In a small solenoid pilot valve this part holds the inlet seat and joins the magnet to a valve block. Measured from its front end and foot, the block feeds air at 5.6 mm, takes the outlet at 9.5 mm and has M1.6 threads at 5.1 mm, 3.6 mm either side of the middle, under a 1 mm gasket. A plunger 5.3 mm up, its rim 3.9 mm across, rests its rubber face at 10.1 mm with 0.24 N and draws back 0.25 mm; a steel plate with a 4.5 x 0.8 mm O-ring closes its room at 12.5 mm. Two 1.2 mm thread-forming screws hold the plate and reach 2.5 mm in; seen from the plate, one is 2.7 mm right of the plunger's axis and 3.35 mm above it, the other as far left and below. A 3.3 mm hand button, sealed by a 1.6 x 1 mm O-ring 8.85 mm up, stands at 9 mm, the 2.25 mm slot of its fork astride the seat, and pushes up with 10 N on a steel tongue 2 mm wide, 10.1 to 11.0 mm high. A nylon coil cover, 8.4 mm wide inside, butts at 12 mm. Air reaches 0.7 MPa, 1.05 at proof; 60,000 a year.

The spring's 0.24 N must hold the inlet shut at 0.7 MPa, so the seat has to be tiny. A 0.4 mm orifice with a 0.6 mm crest seals on a mean diameter of 0.5 mm, where air pushes with 0.7 x 0.2 = 0.14 N. A 0.7 mm seat would give 0.27 N and leak.

Button and seat need the same place. The orifice therefore crosses the button's 3.4 mm bore inside a 2.05 mm wide nose, which the button's fork straddles. The lower half of that bore is also the outlet, which saves a passage.

The gasket's recess is 0.75 mm deep, for a 25 % squeeze. The O-ring's is 0.57 mm deep. In the tongue's slot a 0.5 mm wide crush rib takes up the play, so the button's 10 N goes into this body and does not lift the tongue.

PA6-GF30 is stiff, holds small formed threads and welds to the nylon coil cover. In injection moulding one slide can form seat and orifice together. A pocket from below keeps the front from being a thick lump.

The part in FreeCAD (millimetres):

```python
"""Pilot body."""

import math

import FreeCAD as App
import Part
from FreeCAD import Vector

DRAFT = 0.5  # on the mouldings' sides
GASKET_SEAT = 0.75
FACE_SEAT_D = 6.2
PILOT_W = 10
PILOT_H = 12.2
PILOT_L = 12
PILOT_SCREWS = [(5.1, -3.6), (5.1, 3.6)]
PILOT_SUNK = 1.5
BUTTON_X, BUTTON_D = 9, 3.4
TONGUE_W = 2
AXIS_Z = 5.3
INLET_X = 5.6
ORIFICE_D = 0.4
SEAT_BOSS_D = 2.05
ROOM_D = 4.4
ROOM_X = 9.7
PLUNGER_X = 10.1
CREST = 0.05
POLE_X = 12.5
POLE_SEAT = 0.57
POLE_SCREWS = [(s * 2.7, AXIS_Z + s * 3.35) for s in (-1, 1)]
THIN = 0.8
FRAME_T = 0.91
FRAME_Z = 10.1
CRUSH_W, CRUSH_L, CRUSH_Z = 0.5, 1, FRAME_Z + FRAME_T - 0.04  # the rib that holds the tongue down on the steel plate
X, Z = Vector(1, 0, 0), Vector(0, 0, 1)


def x_cylinder(start, end, y, z, d):
    return Part.makeCylinder(d / 2, end - start, Vector(start, y, z), X)


def z_cylinder(start, end, x, y, d):
    return Part.makeCylinder(d / 2, end - start, Vector(x, y, start), Z)


def slot(a, b, width, height):
    """Upright slot with its round ends centred on a and b."""
    along = (b - a).normalize() * (width / 2)
    side = Vector(-along.y, along.x, 0)
    outline = Part.Wire([
        Part.LineSegment(a - side, b - side).toShape(),
        Part.Arc(b - side, b + along, b + side).toShape(),
        Part.LineSegment(b + side, a + side).toShape(),
        Part.Arc(a + side, a - along, a - side).toShape(),
    ])
    return Part.Face(outline).extrude(Vector(0, 0, height))


def rounded_rectangle(x, y, z, r):
    """Wire whose corner arcs are centred on the x and y ends."""
    centres = [(x[1], y[1]), (x[0], y[1]), (x[0], y[0]), (x[1], y[0])]
    arcs = [
        Part.makeCircle(r, Vector(cx, cy, z), Z, 90 * i, 90 * (i + 1))
        for i, (cx, cy) in enumerate(centres)
    ]
    edges = []
    for arc, following in zip(arcs, arcs[1:] + arcs[:1]):
        edges += [arc, Part.makeLine(arc.Vertexes[-1].Point, following.Vertexes[0].Point)]
    return Part.Wire(edges)


nose = PLUNGER_X + CREST
rib, floor, roof = BUTTON_X + BUTTON_D / 2, FRAME_Z - 0.1, FRAME_Z + FRAME_T + 0.1

# The wedge narrows along y, so it is stood up; its end at PILOT_L has no draft
inset = PILOT_H * math.tan(math.radians(DRAFT))
body = Part.makeWedge(
    0, 0, -PILOT_W / 2, -PILOT_W / 2 + inset, inset,
    PILOT_L, PILOT_H, PILOT_W / 2, PILOT_W / 2 - inset, PILOT_L,
).rotated(Vector(0, 0, 0), X, 90)

# locates the coil cover
width = PILOT_W - 2 * THIN - 0.25
body = body.fuse(
    Part.makeBox(POLE_X - PILOT_L, width, PILOT_H - 0.3, Vector(PILOT_L, -width / 2, 0))
).removeSplitter()

for x, y in PILOT_SCREWS:
    z = PILOT_H - PILOT_SUNK
    body = body.cut(slot(Vector(x, y, z), Vector(x, 2 * y, z), 3.5, PILOT_SUNK))
for x, y in PILOT_SCREWS:
    body = body.cut(z_cylinder(0, PILOT_H, x, y, 1.75))
body = body.cut(z_cylinder(0, PILOT_H, BUTTON_X, 0, BUTTON_D))  # its lower half is the outlet
body = body.cut(x_cylinder(ROOM_X, POLE_X, 0, AXIS_Z, ROOM_D))
body = body.cut(x_cylinder(POLE_X - POLE_SEAT, POLE_X, 0, AXIS_Z, FACE_SEAT_D))
for y, z in POLE_SCREWS:
    body = body.cut(x_cylinder(ROOM_X, POLE_X, y, z, 1))

body = body.fuse(x_cylinder(BUTTON_X - 2, ROOM_X, 0, AXIS_Z, SEAT_BOSS_D))  # carries the inlet across the button's bore
seat_h = nose - ROOM_X
body = body.fuse(
    Part.makeCone(0.8, 0.8 - seat_h * math.tan(math.radians(48)), seat_h, Vector(ROOM_X, 0, AXIS_Z), X)
)  # inlet seat
body = body.cut(x_cylinder(INLET_X, nose, 0, AXIS_Z, ORIFICE_D))
body = body.cut(z_cylinder(0, AXIS_Z + 0.6, INLET_X, 0, 1.2))

margin = 0.1
gasket = z_cylinder(0, GASKET_SEAT, BUTTON_X, 0, BUTTON_D + 1.9 + 2 * margin).fuse(
    slot(Vector(INLET_X, 0, 0), Vector(BUTTON_X - 1, 0, 0), 3.3 + 2 * margin, GASKET_SEAT)
).removeSplitter()
body = body.cut(gasket)

width = TONGUE_W + 0.2
body = body.cut(
    Part.makeBox(POLE_X - BUTTON_X, width, roof - floor, Vector(BUTTON_X, -width / 2, floor))
)

# backs the tongue against the button's push
corners = [(rib, roof), (rib, CRUSH_Z), (rib + CRUSH_L, CRUSH_Z), (POLE_X, roof), (rib, roof)]
crush = Part.Face(Part.makePolygon([Vector(x, -CRUSH_W / 2, z) for x, z in corners]))
body = body.fuse(crush.extrude(Vector(0, CRUSH_W, 0)))

pocket_h, r = PILOT_H - 2.4, 0.6
x_ends, y_ends = (1 + r, 3 - r), (-3.8 + r, 3.8 - r)
pocket = Part.makeLoft([
    rounded_rectangle(x_ends, y_ends, 0, r),
    rounded_rectangle(x_ends, y_ends, pocket_h, r - pocket_h * math.tan(math.radians(DRAFT))),
], True, True)
body = body.cut(pocket)

result = body
Part.show(result)
```
